- The column under a welding robot has two of these walls, left and right. They must resist the arm's rocking: 2,200 N m at peak, with the arm reaching 2 m.
- Datum: lower edge and vertical centreline; forward is negative.
- Ends: a foot plate 410 mm wide at 0 and a top plate as wide at 700.6 mm.
- Inside: two cross walls with outer faces 150 mm from the centreline, and a head plate from 675 mm up to the top; all are joined to this wall for good.
- Right wall carries a gauge on M8 screws at (−130, 451) and (−130, 551).
- Left wall carries a service bracket on M8 screws at (25, 210) and (25, 530), and an M8 earth bolt at (118, 640). Lines pass through a grommet for a 50 mm hole at (−8, 599).
- Tilt at the arm's end from these two walls alone: under 0.2 mm.
- 600 a year, indoors.

Stiffness sets the size, not strength. Two S235 plates, 9.53 mm thick and 400 mm wide, have a second moment of area of 2 × 9.53 × 400³ / 12 = 1.02 × 10⁸ mm⁴. The peak moment tilts them 2.2 × 10⁶ × 700 / (210,000 × 1.02 × 10⁸) = 0.00007 rad, or 0.14 mm at 2 m.

At 400 mm the plate stops 5 mm short of the foot plate's edges, which leaves a ledge for weld. Its height fills the gap between foot and top.

Left and right walls need different holes. I put all of them in one laser-cut blank: five M8 threads, the 50 mm hole and two holes of 16 near the top. A few spare threads and an unused 50 mm hole in the right wall cost less than a second part to stock. The plate is thick enough to hold about seven turns of M8, so no nuts are needed inside the closed column.

The outline and larger holes are chamfered 0.4 mm.

The part in CadQuery (millimetres):

```python
"""Column side. x runs from the vertical centreline, forward negative; y is the height above the floor, so the lower edge lies at y = 750.4."""

import cadquery as cq

PEDESTAL_HEIGHT = 1475
EDGE_BREAK = 0.4  # on the cut edges of plates and tubes that are too large to tumble, and in their holes wider than a finger
PLATE_10 = 9.53
PLATE_25 = 25.4

PEDESTAL_JOINT = 725
FACED_PLATE = 24
COLUMN_Z = (PEDESTAL_JOINT + PLATE_25, PEDESTAL_HEIGHT - FACED_PLATE)
COLUMN_EARTH = (118, 1390)
GAUGE_Y, GAUGE_Z = -130, 1251
SIDE_SCREWS = [(GAUGE_Y, GAUGE_Z - 50), (GAUGE_Y, GAUGE_Z + 50), (25, 960), (25, 1280)]
SIDE_HOLE = (-8, 1349)
CABLE_HOLE = 50

# The cut edges of both ends are chamfered.
column_side = (
    cq.Workplane("XY")
    .moveTo(0, sum(COLUMN_Z) / 2)
    .rect(400, COLUMN_Z[1] - COLUMN_Z[0])
    .pushPoints([SIDE_HOLE])
    .circle(CABLE_HOLE / 2)
    .pushPoints([(-125, 1432), (125, 1432)])
    .circle(16 / 2)
    .extrude(PLATE_10)
    .faces("<Z or >Z")
    .edges()
    .chamfer(EDGE_BREAK)
)

# M8 threads
result = (
    column_side.faces(">Z")
    .workplane(origin=(0, 0, 0))
    .pushPoints([*SIDE_SCREWS, COLUMN_EARTH])
    .hole(8)
)
```
